Each side of the mixer's case needs an upright support on the steel floor plate, to which the covers are screwed. Datum: the floor plate's top, and y from the rotor axis toward the rear.

M4 cover screws at (y, height): (160, 203), (25, 203), (−110, 203); (−261, 361), (−174, 278), (−174, 141), (−203, 68); (180, 18), (180, 163), (−130, 18), (−130, 163). A vent at (−3, 374) has a grille with M4 screws 106 × 68 mm apart outside. On the left a 60 mm fan stands inside, its screws 50 mm apart.

The covers leave room from y −355 to 200 and up to 443 mm, with the front sloping from (−355, 330) to (−264, 443). Electrics behind the lower panel need access, and louvres near (−275, 315) need air. Load: 100 N of hood, 300 N from someone leaning. 50 a year.

A flat plate does the whole job, so it is laser-cut S235, which welds readily to the floor. At 4 mm it gives an M4 thread almost six turns, so the covers need no nuts that would be out of reach once the case is shut.

The outline follows the covers' shape but stays clear of their bends: 528 mm long and 425 mm high, 18 mm under the upper bend and 20 mm behind the front one. The front corner is cut to the slope.

Four windows with 15 mm corners open it up. The one of 270 × 140 mm lies behind the lower panel and gives access to the electrics. The one of 100 × 44 mm lies behind the louvres. The strips left between them carry the threads.

The fan blows through a 54 mm hole. Its four screws are countersunk, so their heads don't touch the cover outside. The right side has no fan but uses the same plate, so there is one part to cut. It is coated after welding, with the threads masked.

CAD program (CadQuery, mm):

```python
"""Side frame, drawn lying flat: X is y from the rotor axis, and Y is the height plus 682, as the floor plate's top lies at FLOOR_Z = 682."""

from math import atan2, tan
import cadquery as cq

CLEARANCE = {3: 3.4, 4: 4.5, 5: 5.5, 6: 6.6, 8: 9, 10: 11, 12: 13.5}
SUNK_HEAD = 2.24  # ISO 10642, times the thread
MID_Z = 630
SHELF_T = 6
NOSE_Y = -430
CHEEK_Y = -355
BROW_Y = -264
REAR_Y = 200
NOSE_Z = 919
BROW_Z = 1125
FASCIA_SLOPE = atan2(BROW_Z - NOSE_Z, BROW_Y - NOSE_Y)
VENT_Y = -3
VENT_Z = 1056
GRILLE_SCREWS = (106, 68)
PANEL_SCREWS = {"hood": [(160, 885), (25, 885), (-110, 885)],
                "console": [(-261, 1043), (-174, 960), (-174, 823), (-203, 750)],
                "service": [(180, 700), (180, 845), (-130, 700), (-130, 845)]}
MOUNT_H = 40
CHASSIS_Z, CHASSIS_T, FRAME_T = MID_Z + SHELF_T + MOUNT_H, 6, 4
FLOOR_Z = CHASSIS_Z + CHASSIS_T
FAN = (60, 25, 50)


def fascia_z(y):
    return NOSE_Z + (y - NOSE_Y) * tan(FASCIA_SLOPE)


CHEEK_Z = fascia_z(CHEEK_Y)

top, front = BROW_Z - 18, CHEEK_Y + 20
frame = (
    cq.Workplane("XY")
    .polyline([(front, FLOOR_Z), (REAR_Y - 7, FLOOR_Z), (REAR_Y - 7, top), (BROW_Y, top), (front, CHEEK_Z)])
    .close()
    .extrude(FRAME_T)
    .edges("|Z")
    .fillet(3)
)
for y, z, w, h in ((25, 785, 270, 140), (-270, 830, 80, 220), (20, 950, 280, 80), (-275, 996, 100, 44)):
    window = cq.Workplane("XY").rect(w, h).extrude(FRAME_T).edges("|Z").fillet(15)
    frame = frame.cut(window.translate((y, z, 0)))

frame = (
    frame.faces(">Z").workplane(origin=(0, 0, FRAME_T))
    .pushPoints([spot for spots in PANEL_SCREWS.values() for spot in spots])
    .hole(4)
    .faces(">Z").workplane(origin=(VENT_Y, VENT_Z, FRAME_T))
    .hole(FAN[0] - 6)
    .faces(">Z").workplane(origin=(VENT_Y, VENT_Z, FRAME_T))
    .rarray(*GRILLE_SCREWS, 2, 2)
    .hole(4)
    .faces("<Z").workplane(origin=(VENT_Y, VENT_Z, 0))
    .rarray(FAN[2], FAN[2], 2, 2)
    .cskHole(CLEARANCE[4], SUNK_HEAD * 4, 90)
)

result = frame
```
